- One of two upright rods that guide a lifting camera mast.
- Datum: top face of the base plate.
- Lower end: a 20.02 mm seat, 8 mm deep. Under it lie 7 mm of plate with a 9 mm hole, for an M8 x 20 screw from below.
- Upper end: a cap with a 20.04 mm bore, from 587.5 to 599.5 mm. The rod must be free to grow lengthwise there.
- Two recirculating ball bushes for a 20 mm shaft run on it, between 23 and 545 mm. They are pushed on from the top, over their seals.
- Load: a moment of 27 N m from the mast in a quick stop down a ramp, anywhere along the travel.
- Dusty air, kept off by a bellows; some damp.
- 120 a year.

Balls running on the rod need a hard, ground surface, so I buy 20 mm hardened and chromed shafting and cut it to length. Turning a rod and hardening it here would bend it. The chrome also resists damp.

The length is 611.5 mm: 8 mm in the seat, then up through the cap and 4 mm beyond it. The plain upper end can slide in the cap as the rod warms.

The lower end has an M8 hole 22 mm deep in its soft core. The screw engages 13 mm and pulls the rod down on its seat, which sets it upright.

Both ends have a 0.5 mm chamfer, ground because the case is too hard to cut. A sharp edge would damage the bushes' seals and push out balls.

Bending is slight: 27,000 N mm / 785 mm³ is about 34 MPa.

The part in FreeCAD (millimetres):

```python
"""Guide rod. Its lower end lies on z = 0, which is 8 mm below the top face of the base plate."""

import FreeCAD as App
import Part
from FreeCAD import Vector

GROUND = 0.5
DECK_Z = 726
COLUMN_PLATE_T = 8
LIFT_DOWN = 100
LIFT_UP = 300
POST, BUFFER = 60, (25, 15)  # standoff and rubber buffer
BASE_Z, BASE_T = DECK_Z + POST, 15
BASE_TOP = BASE_Z + BASE_T
ROD_D = 20
ROD_SEAT = 8
ROD_PROUD = 16
ROD_CHAMFER = 0.5  # leads the rod through the bushes' seals and balls
SLIDER_T = 20
SLIDER_Z = BASE_TOP + POST + BUFFER[1] + LIFT_DOWN
MAST_FOOT_T = 10 - GROUND
MAST_Z = SLIDER_Z + SLIDER_T + MAST_FOOT_T
HEAD_Z = MAST_Z + POST + BUFFER[1] + LIFT_UP
ROD_L = HEAD_Z + COLUMN_PLATE_T + ROD_PROUD - BASE_TOP + ROD_SEAT


def holes(shape, points, d, top=500, depth=1000):
    return shape.cut([Part.makeCylinder(d / 2, depth, Vector(x, y, top - depth)) for x, y in points])


rod = Part.makeCylinder(ROD_D / 2, ROD_L)
rod = rod.makeChamfer(ROD_CHAMFER, [e for e in rod.Edges if isinstance(e.Curve, Part.Circle)])
rod = holes(rod, [(0, 0)], 8, 22, 22)

result = rod
Part.show(result)
```
